Rain must not enter a camera pod where its end caps meet the tube. The tube's end, measured from its axis, is an arc of 62 mm radius centred 3 mm up, then straight flanks down to −28, sloping in to a flat keel 72 mm wide at −64, with 5 mm corners; its wall is 3.2 mm thick. Four M4 screws pass at (±40, 38) and (±42, −42) through 10 mm wide ports in the tube. Round each screw a steel ring, 6 mm across and 1 mm thick, sets the gap between cap and tube. A camera cradle passes the joint, reaching (±45, 29) at its upper corners. At one of the joints a wiper servo passes too, on one side only, 40 to 52 mm from the middle and down to −34. The joint sees sun and frost and is opened for repairs. Each robot has four such joints, which makes 1,200 gaskets a year.

The rings fix the gap at 1 mm, so the sheet's thickness sets the squeeze. I take 1.2 mm EPDM: it closes by 0.2 mm, a sixth of its thickness, however hard the screws are pulled. Common sheet can be about 0.2 mm too thin, which would leave no squeeze and let rain in, so the sheet must be ordered to 1.2 ± 0.1 mm; it then closes by 0.1 to 0.3 mm. EPDM stands sun, ozone and frost.

The band follows the tube's outline from 0.5 mm outside to 4 mm inside. That covers the 3.2 mm wall with a little to spare on both edges, so a gasket that is laid slightly off still seals.

At each screw it widens inward to a patch of 7.5 mm radius, which ends at least 1 mm short of the outer edge. The patch covers the port and seals round the screw, and it stops 1.5 mm above the cradle and 0.5 mm below the servo. The 6 mm holes hold the rings in place during assembly.

A steel-rule die cuts outline and holes in one stroke.

The part in build123d (millimetres):

```python
"""Pod gasket."""

from math import atan2, pi, tan
from build123d import *

SEAL_SHEET = 1.2
SHIM_RING_D = 6
POD_R = 62
POD_CROWN = 3
POD_CHINE = -28
POD_KEEL = (36, -64)
POD_SCREWS = [(-40, 38), (40, 38), (-42, -42), (42, -42)]
DOWN = (Align.CENTER, Align.CENTER, Align.MAX)
CUT = Mode.SUBTRACT


def holes(places, diameter, depth=None):
    """Plain holes down from each place; a tapped through hole is drawn at the thread's diameter."""
    with Locations(*places):
        Cylinder(diameter / 2, depth or 1000, align=DOWN if depth else Align.CENTER, mode=CUT)


def pod_section(grow=0.0, lip=0.0):
    """Round above, with a chine and a flat keel below, which `lip` lowers; x across, y up."""
    radius, keel_x, keel_y = POD_R + grow, POD_KEEL[0], POD_KEEL[1] - lip
    lean = atan2(POD_R - keel_x, POD_CHINE - keel_y)
    chine, keel = (radius, POD_CHINE - grow * tan(lean / 2)), (keel_x + grow * tan(pi / 4 - lean / 2), keel_y - grow)
    with BuildSketch() as section:
        with BuildLine():
            Polyline((radius, POD_CROWN), chine, keel, (-keel[0], keel[1]), (-radius, chine[1]), (-radius, POD_CROWN))
            ThreePointArc((-radius, POD_CROWN), (0, POD_CROWN + radius), (radius, POD_CROWN))
        make_face()
        fillet(section.vertices().filter_by_position(Axis.Y, -100, POD_CROWN - 1), 5 + grow)
    return section.sketch.face()


with BuildPart() as gasket:
    with BuildSketch():
        add(pod_section(0.5))
        add(pod_section(-4), mode=CUT)
        with Locations(*POD_SCREWS):
            Circle(7.5)
        add(pod_section(0.5), mode=Mode.INTERSECT)
    extrude(amount=SEAL_SHEET)
    holes(POD_SCREWS, SHIM_RING_D)

result = gasket.part
```
